This liner sits in the slanted socket of a faucet and receives the pull-out wand. Depths run from the docked wand's shoulder, which stands 0.3 mm outside the socket's mouth. The brass socket has a 29.2 mm bore, 43 mm deep, a counterbore 31.2 mm across and 1.5 mm deep, and a 5 mm hole in its underside at 16 mm; beyond 43 mm it is 27.2 mm wide. The wand's spigot is 24 mm across at its shoulder, tapers to 23.6 mm at 23.5 mm, where its bevelled tip begins, and is 25 mm long, with a pointed key on top, 3 mm wide and 8 mm long, and a round groove at 21 mm, an arc of 2.5 mm radius in section, with a root radius of 10.9 mm. Behind it follow a 19 mm hose nut down to 40 mm and a 13.5 mm sleeve down to 50 mm, then an 11.3 mm hose that must run smoothly into the column. The column's fixed body has a window for it, in which a lane 19 mm wide stays open while the socket swivels 45° either way. The wand should turn itself upright, click in, and come free with roughly 10 N. It is wet and used many times a day; 60,000 a year.

Sliding contact and spring arms both point to moulded acetal.

The barrel leaves 0.1 mm round the spigot. Below 40 mm it narrows to a 17 mm neck, 61 mm deep in all, with a bore of about 14 mm that is flared at its end for the hose. On top, a keyway narrows from 11 to 3.3 mm over the first 5 mm, so a wand put in slightly turned is steered upright.

Behind the keyway a finger 10.4 mm long, 4 mm wide and about 1.2 mm thick drops 0.85 mm into the spigot's groove. Its strain is 1.5 × 1.2 × 0.85 / 10.4² = 1.4%, which acetal takes repeatedly. The release force, about 9 N by estimate, is to be tested.

The bush is held by a round button on a second, longer arm, which snaps into the socket's hole. A flange stops it at the mouth; a flat there hides the gate's remnant.

The part in FreeCAD (millimetres):

```python
"""Dock bush. z = 0 is where the depths start, and they run toward -z; the top is +x."""

import math
import FreeCAD as App
import Part
from FreeCAD import Vector

SLIT = 1.2
SOCKET_BORE, BUSH_L, BUSH_FLANGE, BUSH_FLAT, BUSH_FUNNEL, GUIDE_R, CATCH_AT, CATCH_D = 14.6, 61, 1.5, 14.8, (-40, -51), 8.5, -16, 5
SPIGOT_R = 12
CLICK_AT = -21
CLICK_R = 10.9
CLICK_D = 5
FINGER_ROOT, FINGER_TIP, FINGER_W, FINGER_BACK = -11, CLICK_AT - 0.4, 4, 13.2
DOCK_KEY, KEYWAY_MOUTH = (3, 8), 11


def face(points):
    """A flat face within straight edges."""
    return Part.Face(Part.makePolygon([*points, points[0]]))


def turned(*corners):
    """A profile of (radius, height) corners, revolved about z."""
    return face([Vector(x, 0, z) for x, z in corners]).revolve(Vector(0, 0, 0), Vector(0, 0, 1), 360)


def block(x, y, z):
    """A box between two values of each coordinate."""
    return Part.makeBox(x[1] - x[0], y[1] - y[0], z[1] - z[0], Vector(x[0], y[0], z[0]))


def click_ring(d):
    """The ring that the spigot's groove and the bush's click share."""
    ring = Part.makeTorus(CLICK_R + CLICK_D / 2, d / 2, Vector(0, 0, CLICK_AT))
    return ring.rotated(Vector(0, 0, 0), Vector(0, 0, 1), 180)  # keeps the seam off the finger


def bush_bore():
    r, barrel, neck = SPIGOT_R + 0.1, *BUSH_FUNNEL
    return turned((0, 0), (r + 1.1, 0), (r, -1.5), (r - 0.35, barrel + 1), (GUIDE_R - 1.55, neck + 1), (GUIDE_R - 1.4, 3 - BUSH_L), (GUIDE_R - 0.6, -BUSH_L), (0, -BUSH_L))


def arm_slit(x, width, root, tip, beyond):
    """The slit round a spring arm in the bush's wall."""
    depth = sorted((x, x + math.copysign(8, x)))
    reach = abs(tip - root)
    arm = block(depth, (-width / 2, width / 2), (root - reach, root + reach))
    slit = block(depth, (-width / 2 - SLIT, width / 2 + SLIT), sorted((root, beyond)))
    corners = [e for e in slit.Edges if abs(e.tangentAt(e.FirstParameter).x) > 0.9]
    return slit.makeFillet(0.5, corners).cut(arm)


# Takes the wand's spigot and leads the hose into the body
r, barrel, neck = SOCKET_BORE - 0.05, *BUSH_FUNNEL
tip, half, deep = CATCH_AT + CATCH_D / 2, DOCK_KEY[0] / 2 + 0.15, -DOCK_KEY[1] - 0.5
bush = turned((0, 0), (r + 0.9, 0), (r + 0.9, -BUSH_FLANGE), (r, -BUSH_FLANGE), (r, barrel), (GUIDE_R, neck), (GUIDE_R, -BUSH_L), (0, -BUSH_L))
bush = bush.cut(block((-9, 9), (BUSH_FLAT, 17), (-BUSH_FLANGE, 0)))  # keeps the gate's vestige off the socket

# catch button with its lead-in
catch = Part.makeCylinder((CATCH_D - 0.2) / 2, r + 0.55 - 13, Vector(-13, 0, CATCH_AT), Vector(-1, 0, 0))
lead_in = face(
    [Vector(-r, -3, tip - CATCH_D), Vector(-r - 1, -3, tip), Vector(-r - 1, -3, tip - CATCH_D)]
).extrude(Vector(0, 6, 0))
bush = bush.fuse(catch).cut(lead_in).cut(bush_bore())
bush = bush.cut(arm_slit(-9, 6, tip - 15.6, tip + 0.2, tip + 0.2 + SLIT))

flare = [(KEYWAY_MOUTH / 2, 0), (half, -5), (half, deep)]  # the keyway's funnel turns the wand upright
outline = [*flare, *[(-y, z) for y, z in reversed(flare)]]
keyway = face([Vector(9, y, z) for y, z in outline]).extrude(Vector(8, 0, 0))
bush = bush.cut(keyway)

# the finger that clicks into the spigot's groove
finger = click_ring(CLICK_D - 0.1).common(
    block((0, FINGER_BACK), (-FINGER_W / 2, FINGER_W / 2), (FINGER_TIP, FINGER_ROOT))
)
bush = bush.fuse(finger)
bush = bush.cut(block((FINGER_BACK, 17), (-FINGER_W / 2, FINGER_W / 2), (FINGER_TIP, FINGER_ROOT)))
bush = bush.cut(arm_slit(9, FINGER_W, FINGER_ROOT, FINGER_TIP, barrel - 1))  # a long window frees the finger's tip from the mould

result = bush.removeSplitter()
Part.show(result)
```
